- Keeps two stiff plates apart inside a couch top, so that they carry a patient together.
- Datum: centre plane, underside of the upper plate, head end of the upper plate.
- Upper plate: 510 mm wide, its head corners rounded to R60.
- Lower plate: 45 mm below and 400 wide. From 565 mm before the head end it rises by 2°.
- Tail: a metal insert begins 1,790 from the head end.
- Sides: the lower shell slopes inward and is 238 from the centre at the lower plate's level.
- Load: 2,240 N of shear between the insert and the patient.
- Treatment beams pass through; it may add at most 0.4 g/cm².
- 150 a year.

The beam limit decides the material. At 45 mm, 0.4 g/cm² allows about 90 kg/m³. Rigid foam of 60 kg/m³ adds 0.27. Solid plastic or honeycomb with thick walls would show in the images.

The shear stress is small. It is highest at the lower plate, which takes it up over 400 of the width: 2,240 / (45 × 400) = 0.12 MPa, several times less than such foam holds.

The core is moulded in one piece, since a joint would cast a line. Its top is 508 wide, 1 mm inside the upper plate's edge, with the same rounded head corners. The sides slope by 30° to a width of 456 at the bottom. That leaves 10 mm to the lower shell and lets the block out of its mould.

Toward the head the underside climbs by 2° with the lower plate, so the core thins to 26. The tail face has 3° of draft and meets the insert at its top edge.

The part in build123d (millimetres):

```python
"""Top core. The origin is the machine's, on the floor: the upper plate's underside lies at z = 637.5 and its head end at y = -735, with the tail toward -y."""

import math
from build123d import *

DRAFT = 3
TOP_Z = 641
KEEL_Z = 589
TOP_WALL = 1.5
NOSE_Y = -1300
NOSE_RISE = 2
SADDLE_Y = (-3010, -2525)
CARBON_T = 2
CARBON_X = 255
CARBON_END = -735
CORE_SLOPE = 30


def tan(a):
    return math.tan(math.radians(a))


def both_sides(half):
    """A symmetric outline from its right half, given from the bottom up."""
    return [*half, *((-x, y) for x, y in half[::-1] if x)]


def outline(points, radius=0, mode=Mode.ADD):
    """A polygon in the current sketch; a third number is that corner's own radius."""
    flat = [p[:2] for p in points]
    turning = sum(a[0] * b[1] - a[1] * b[0] for a, b in zip(flat, flat[1:] + flat[:1]))
    with BuildSketch() as shape:
        Polygon(*(flat if turning > 0 else flat[::-1]), align=None)
        for p in points:
            if r := p[2] if len(p) > 2 else radius:
                fillet(shape.vertices().sort_by_distance((p[0], p[1], 0))[0], r)
    add(shape.sketch, mode=mode)


CORE_Z = (KEEL_Z + TOP_WALL + CARBON_T, TOP_Z - TOP_WALL - CARBON_T)

with BuildPart() as core:
    with BuildSketch(Plane.XY.offset(CORE_Z[1])):
        outline(both_sides([(CARBON_X - 1, SADDLE_Y[0]), (CARBON_X - 1, CARBON_END - 1)]), 60)
    extrude(amount=CORE_Z[0] - CORE_Z[1], taper=CORE_SLOPE)
    split(bisect_by=Plane((0, SADDLE_Y[1], CORE_Z[1]), z_dir=(0, 1, tan(DRAFT))), keep=Keep.TOP)
    split(bisect_by=Plane((0, NOSE_Y, CORE_Z[0]), z_dir=(0, -tan(NOSE_RISE), 1)), keep=Keep.TOP)

result = core.part
```
